- Datum: board top, jack face, middle of the bank; mm.
- Neighbour it covers: a plastic body with eight RJ45 sockets at 15.875 pitch, 127 wide, 17 high, from 0.2 to 19.4 back. Each end has a snap barb 3 wide, 0.6 high, from 9.5 to 12 back, centred 10 high.
- Sockets: 11.9 x 6.8, from 6 high, with latch slots above, 6.3 wide to 14.5 and 4.06 wide to 16. Recesses beside each plug reach 6.8 from the port's middle, 3.4 high, 7.3 deep.
- Plug: metal sides 11.7 apart; it needs a spring contact of about 1 N on each side, 9.4 high.
- Board: 1.6 thick; earth holes of 1.4 at 63.7 left and right, 4.5 and 16.5 back.
- Panel window round the front: 128.8 wide, from 3.4 to 17.8 high.
- Duty: 750 matings a port, dry indoor air.
- 40,000 a year.

This part must spring, solder and screen at once. Half-hard brass C260, 0.2 thick and nickel plated, does all three, and one progressive die makes it. Spring-hard strip would crack: the folds have an inner radius of only 0.2, and the roof's runs at right angles to those of the wings and fingers, so some must lie along the grain.

- **Fingers.** Two a port, 3 wide and 5.3 long, lean in so that their crests stand 5.57 from the port's middle. The plug's side at 5.85 bends them by 0.28. With 3 x 110,000 x 0.002 / 5.5³ = 4 N/mm that is 1.1 N. At the root it makes 1.1 x 5.5 / (3 x 0.2² / 6) = 300 MPa, and half-hard brass yields at about 360. Their ends turn away, so the plug can slide out without catching.
- **Front.** The socket cut-outs are 0.1 wider than the sockets at each side. At the fingers, webs of 1.9 remain between ports. The front ends 3.9 high, inside the panel's window.
- **Roof and end wings.** They fold back over the body. Each wing has a window 3.1 x 3.6 for the barb.
- **Legs.** Two at each end, 1 wide, pass through the board and stand out 1.5 below for solder.

The model, in FreeCAD:

```python
"""Jack shield."""

import math

import FreeCAD as App
import Part
from FreeCAD import Vector

BOARD_Y = (2, 65)
BOARD_T = 1.6
PORTS, PITCH = 8, 15.875
PORT_XS = [(i - (PORTS - 1) / 2) * PITCH for i in range(PORTS)]
TAIL_END = -BOARD_T - 1.5  # where all solder tails end
SOCKET_W = 11.9
SOCKET_H = 6.8
SOCKET_Z = 6
SHOULDER_W = 6.3
SHOULDER_Z = 14.5
LATCH_W = 4.06
LATCH_Z = 16
SHIELD_W, SHIELD_T, SHIELD_Z, SHIELD_PLAY = 127.6, 0.2, 3.9, 0.1
JACK_H = 17
JACK_D = 19.4
PARTING_Y = 12
BARB_L = 2.5
BARB_W = 3
BARB_Z = 10
BARB_PLAY = 0.3
FINGER_W, FINGER_L, FINGER_X, FINGER_ANGLE, FINGER_SLIT = 3, 5.3, 6.8, 81, 0.3  # a plug bends each finger by 0.3, with 1 N
RETURN_L, RETURN_ANGLE = 0.7, 30  # the finger's end turns away from the plug
FINGER_Z, SOCKET_TOP = SOCKET_Z + SOCKET_H / 2, SOCKET_Z + SOCKET_H
LEG_W, LEG_YS = 1, (4.5, 16.5)
PORT = [(SOCKET_W / 2 + SHIELD_PLAY, SOCKET_Z - SHIELD_PLAY), (SOCKET_W / 2 + SHIELD_PLAY, SOCKET_TOP + SHIELD_PLAY),
        (SHOULDER_W / 2 + SHIELD_PLAY, SOCKET_TOP + SHIELD_PLAY), (SHOULDER_W / 2 + SHIELD_PLAY, SHOULDER_Z),
        (LATCH_W / 2 + SHIELD_PLAY, SHOULDER_Z), (LATCH_W / 2 + SHIELD_PLAY, LATCH_Z)]
WING = [(2 * SHIELD_T, SHIELD_Z), (BOARD_Y[0], SHIELD_Z), (BOARD_Y[0], 0),
        *[(y + side * LEG_W / 2, z) for y in LEG_YS for side, z in ((-1, 0), (-1, TAIL_END), (1, TAIL_END), (1, 0))],
        (JACK_D, 0), (JACK_D, JACK_H - SHIELD_T), (2 * SHIELD_T, JACK_H - SHIELD_T)]


def mirrored(half):
    """A whole outline from its right half."""
    return [*half, *[(-x, *rest) for x, *rest in reversed(half)]]


def along(point, length, turn):
    """The point this far along a finger that has turned by this angle from the front sheet."""
    a = math.radians(turn)
    return point + Vector(-length * math.cos(a), length * math.sin(a), 0)


def on_bend(center, radius, turn):
    """The point of a finger's bend where it has turned by this angle from the front sheet."""
    a = math.radians(turn)
    return center - Vector(radius * math.sin(a), radius * math.cos(a), 0)


def plate(points, thickness):
    """A flat plate with this outline, extruded by this vector."""
    return Part.Face(Part.makePolygon([*points, points[0]])).extrude(thickness)


def rounded_block(width, y, depth, height, radius, top):
    """A block from y backwards, with its top front edge or its two upright front edges rounded."""
    block = Part.makeBox(width, depth, height, Vector(-width / 2, y, SHIELD_Z))
    edge_z = SHIELD_Z + (height if top else height / 2)
    edges = [e for e in block.Edges
             if abs(e.CenterOfMass.y - y) < 1e-4 and abs(e.CenterOfMass.z - edge_z) < 1e-4]
    return block.makeFillet(radius, edges)


t = SHIELD_T
origin, x_axis = Vector(0, 0, 0), Vector(1, 0, 0)

# presses on the side of the plug's shell
end_angle = FINGER_ANGLE + RETURN_ANGLE
crest_angle = FINGER_ANGLE + RETURN_ANGLE / 2
knee = Vector(FINGER_X, 2 * t, FINGER_Z - FINGER_W / 2)  # centres of the two bends
crest = along(knee, FINGER_L, FINGER_ANGLE)
sides = []
for radius in (2 * t, t):
    root = on_bend(knee, radius, 0) + Vector(FINGER_SLIT, 0, 0)
    tip = along(on_bend(crest, radius, end_angle), RETURN_L, end_angle)
    edges = [
        Part.LineSegment(root, on_bend(knee, radius, 0)),
        Part.Arc(on_bend(knee, radius, 0), on_bend(knee, radius, FINGER_ANGLE / 2), on_bend(knee, radius, FINGER_ANGLE)),
        Part.LineSegment(on_bend(knee, radius, FINGER_ANGLE), on_bend(crest, radius, FINGER_ANGLE)),
        Part.Arc(on_bend(crest, radius, FINGER_ANGLE), on_bend(crest, radius, crest_angle), on_bend(crest, radius, end_angle)),
        Part.LineSegment(on_bend(crest, radius, end_angle), tip),
    ]
    sides.append((root, tip, [e.toShape() for e in edges]))
(outer_root, outer_tip, outer), (inner_root, inner_tip, inner) = sides
outline = Part.Wire([
    *outer,
    Part.LineSegment(outer_tip, inner_tip).toShape(),
    *reversed(inner),
    Part.LineSegment(inner_root, outer_root).toShape(),
])
finger = Part.Face(outline).extrude(Vector(0, 0, FINGER_W))
fingers = [finger, finger.mirror(origin, x_axis)]

# end wings with solder legs and a window for the barb
window_l, window_w = BARB_L + 2 * BARB_PLAY, BARB_W + 2 * BARB_PLAY
wing = plate([Vector(SHIELD_W / 2, y, z) for y, z in WING], Vector(-t, 0, 0))
wing = wing.cut(Part.makeBox(
    3 * t, window_l, window_w,
    Vector(SHIELD_W / 2 - 2 * t, PARTING_Y - BARB_L / 2 - window_l / 2, BARB_Z - window_w / 2)))
wings = [wing, wing.mirror(origin, x_axis)]

# front, bent back to the wings
front_h = JACK_H - t - SHIELD_Z
front = rounded_block(SHIELD_W, 0, 3 * t, front_h, 2 * t, top=False).cut(
    rounded_block(SHIELD_W - 2 * t, t, 2 * t, front_h, t, top=False))

# roof
roof_w = SHIELD_W - 4 * t
roof = rounded_block(roof_w, 0, JACK_D, JACK_H + t - SHIELD_Z, 2 * t, top=True).cut(
    rounded_block(roof_w, t, JACK_D - t, JACK_H - SHIELD_Z, t, top=True))

slot_w, slot_h = 2 * (FINGER_X + t), FINGER_W + 2 * FINGER_SLIT
opening = plate([Vector(x, 0, z) for x, z in mirrored(PORT)], Vector(0, t, 0)).fuse(
    Part.makeBox(slot_w, t, slot_h, Vector(-slot_w / 2, 0, FINGER_Z - slot_h / 2)))

shield = front.multiFuse([*wings, roof]).removeSplitter()
shield = shield.cut([opening.translated(Vector(x, 0, 0)) for x in PORT_XS])
shield = shield.multiFuse([f.translated(Vector(x, 0, 0)) for x in PORT_XS for f in fingers])

result = shield.removeSplitter()
Part.show(result)
```
